The undriven base rail of a gantry robot is an open aluminium channel. This part closes each end and carries the end stop. Heights are from the channel's underside, widths from its middle.

- The channel has its floor at 8 mm and is 104.8 mm wide inside above 37 mm. Ledges rise to 11 mm from −37 and +36.5 outward, and ribs reach in to ±47.5 up to 28 mm.
- A rubber buffer with an M5 stud sits at height 61, on a face 20 mm in from the channel's end. It pushes outward with up to 2.6 kN.
- M5 screws come through the side walls at height 47, 12 mm from the end.
- A thin cover rests at height 82, with M5 screws at ±21, 7 mm from the end.
- An end cap is held by M5 screws at ±35, height 42.
- No shaft or bearing ends here.
- Indoor use; 240 a year.

The block has to fill the channel's end, hold a buffer and give threads to three neighbours. I mill it from 6061-T6 plate, 20 mm thick so that it ends flush with the channel, and anodise it.

The outline is an octagon. It stands on the floor with a 60 mm foot, which clears ledges and ribs, and widens to 104.76 mm between heights 42 and 53, where it fits the walls with 0.02 mm a side. It then narrows to 50 mm under the cover. A 0.5 mm chamfer on the inner face leads it in.

If the two side screws alone take the buffer's push, each M5 carries 1.3 kN outward. The buffer sits 14 mm above them, so the block also tips and bears on the channel's floor at its outer edge, 12 mm out from the screws. That adds 2,600 × 14/12 = 3.03 kN, or 1.52 kN up on each screw. Together they make 2.0 kN, and 2,000/14.2 = 141 MPa in shear; an 8.8 screw yields at about 370. The side threads are 10.5 mm deep for that.

With no bearing to hold, the middle can go: a 32 mm hole saves 43 g and still leaves 10 mm of metal below the buffer's thread.

CAD program (CadQuery, mm):

```python
"""Support end block. Closes the channel's end.

x runs outward from the block's inner face, 20 mm in from the channel's end; y across from the middle, z up from the channel's underside.
"""

import cadquery as cq

PITCH = 0.8  # ISO coarse, M5
LEAD_IN = 0.5
PLAY = 0.02  # a side, on tongues and pilots
SKIN = 2  # wall of the long covers and the motor covers
COVER_END = 7  # from a long cover's end to its screws
PLUG_SEAT = 0.4  # milled into the walls at each end of a body

half, wall = 55, 3
crown, flat, cover_screw = 84, 26, 21
side_screw = 12
bed = 8
axis, m = 47, 5  # height of the side screws; the end screws
plug, plug_foot, plug_side = 20, 30, (42, 53)  # the blocks in the body's ends
cap_screw = (35, 42)  # the end cap's upper screws
lightening = (32, 32)
buffer_at = (0, 61)

plug_half = half - wall + PLUG_SEAT - PLAY
top = crown - SKIN


def mirrored(right):
    """A whole outline from its right half, given from the bottom up."""
    return [*right, *((-y, z) for y, z in reversed(right))]


def tapped(part, face, points, depth):
    """Blind threads, drilled three pitches deeper."""
    return (
        part.copyWorkplane(face)
        .pushPoints(points)
        .cboreHole(m - PITCH, m, depth, depth + 3 * PITCH)
    )


# What fills a body's end: it fits between the walls and carries the cover.
block = (
    cq.Workplane("YZ")
    .polyline(mirrored([(plug_foot, bed), *((plug_half, z) for z in plug_side), (flat - 1, top)]))
    .close()
    .extrude(plug)
    .faces("<X").edges().chamfer(LEAD_IN)
)

# The lightening hole, with a lead-in
block = (
    block.copyWorkplane(cq.Workplane("YZ"))
    .center(0, lightening[1])
    .circle(lightening[0] / 2)
    .cutThruAll()
    .faces("<X").edges("%CIRCLE").chamfer(LEAD_IN)
)

# Buffers from inside, the end cap's screws from outside
block = (
    block.copyWorkplane(cq.Workplane("YZ"))
    .pushPoints([buffer_at, cap_screw, (-cap_screw[0], cap_screw[1])])
    .circle(m / 2)
    .cutThruAll()
)

# Threads for the cover and the side walls
block = tapped(
    block,
    cq.Workplane("XY", origin=(plug - COVER_END, 0, top)),
    [(0, -cover_screw), (0, cover_screw)],
    2 * m + 1.5,
)
for plane, side in (("XZ", -1), ("ZX", 1)):
    block = tapped(
        block,
        cq.Workplane(plane, origin=(plug - side_screw, side * plug_half, axis)),
        [(0, 0)],
        2 * m + 0.5,
    )

result = block
```
